- Floor and back of a rack that holds 24 battery cells on a cart's deck.
- Each cell is 198 × 65 × 402 mm and weighs 15.5 kg. They stand in two rows of twelve, and slide in and out from the front.
- Datum: the middle of the cells, at the deck. Two end plates, 3 mm thick and up to 300 mm high, are welded on with their inner faces 391 mm to each side. Bars join them across the front.
- The deck has M12 threads 110 mm forward of the middle, 425 mm to each side.
- A cabinet surrounds the rack: 414 mm free from front to back, 990 mm across.
- Load: 372 kg, with jolts of about 6 m/s² along the track when the empty cart hits its end stop.
- 100 a year.

The deck carries the weight, so the tray only has to keep the cells together and in place. S235 sheet of 3 mm is laser cut and folded once: a floor 410 mm deep and a back wall 300 mm high. The front stays flat, without a lip, because the cells slide over it.

The wall's inner face lies 202 mm behind the middle and the cells end at 198 mm, so at rest they stand clear of the 3 mm inside bend and sit flat. With a bare wall, a jolt toward it spoils this: 6 m/s² is 0.6 g, more than friction holds, and the cells have 4 mm to slide, while the bend begins after 1 mm. The rear row's feet then climb it. So a sheet of hard PVC, 3 mm thick, 290 mm high and 770 mm wide, is glued to the wall above the bend once the rack is welded and painted: it stops the cells after 1 mm, where the floor is still flat. PVC glues well and withstands battery acid.

Across, the tray is 804 mm. That gives 782 mm between the end plates, 2 mm more than twelve cells, and 8 mm of floor outside each plate for its weld.

Two tabs, 40 mm wide, reach out to the deck's threads, where a spanner gets past the end plates. Their holes are 13.5 mm. A jolt of 6 m/s² pushes with 372 × 6 = 2.2 kN, little for two M12 bolts.

The part in build123d (millimetres):

```python
"""Battery tray. Floor and back wall of the rack in which the cells stand packed."""

from build123d import *

M12_CLEAR = 13.5
CELL = (198, 65, 402)
CELL_COUNT = 12
TRAY_T = 3
TRAY_R = 3
TRAY_H = 300
TRAY_PLAY = 1
TRAY_LAND = 8
TRAY_IN = (2 * CELL[0] + 2 * TRAY_PLAY, CELL_COUNT * CELL[1] + 2 * TRAY_PLAY)
TRAY_TAB, TRAY_BOLT = 40, (110, 425)


def folded(path, t, r, plane):
    """Section of a bent sheet. path: the corners of its outside, turning right at each."""
    ways = [(Vector(b) - Vector(a)).normalized() for a, b in zip(path, path[1:])]
    normals = [Vector(w.Y, -w.X) for w in ways]
    inside = [Vector(p) + (a + b) * (t / (1 + a.dot(b))) for p, a, b in zip(path, normals[:1] + normals, normals + normals[-1:])]
    with BuildSketch(plane) as section:
        Polygon(*inside, *path[::-1], align=None)
        for corners, radius in ((inside, r), (path, r + t)):
            fillet([section.vertices().sort_by_distance(Vector(corner))[0] for corner in corners[1:-1]], radius)
    return section.sketch


TRAY_WALL = TRAY_IN[0] / 2 + TRAY_R  # inner face; the cells stand clear of the bends, and a 3 mm PVC sheet glued on here keeps them so

x = TRAY_WALL + TRAY_T
with BuildPart() as tray:
    extrude(folded([(x, 0), (-x, 0), (-x, TRAY_H)], TRAY_T, TRAY_R, Plane.XZ), amount=TRAY_IN[1] / 2 + TRAY_T + TRAY_LAND, both=True)
    with BuildSketch():  # tabs for its bolts
        with Locations((TRAY_BOLT[0], 0)):
            RectangleRounded(TRAY_TAB, 2 * TRAY_BOLT[1] + TRAY_TAB, 5)
            with GridLocations(0, 2 * TRAY_BOLT[1], 1, 2):
                Circle(M12_CLEAR / 2, mode=Mode.SUBTRACT)
    extrude(amount=TRAY_T)

result = tray.part
```
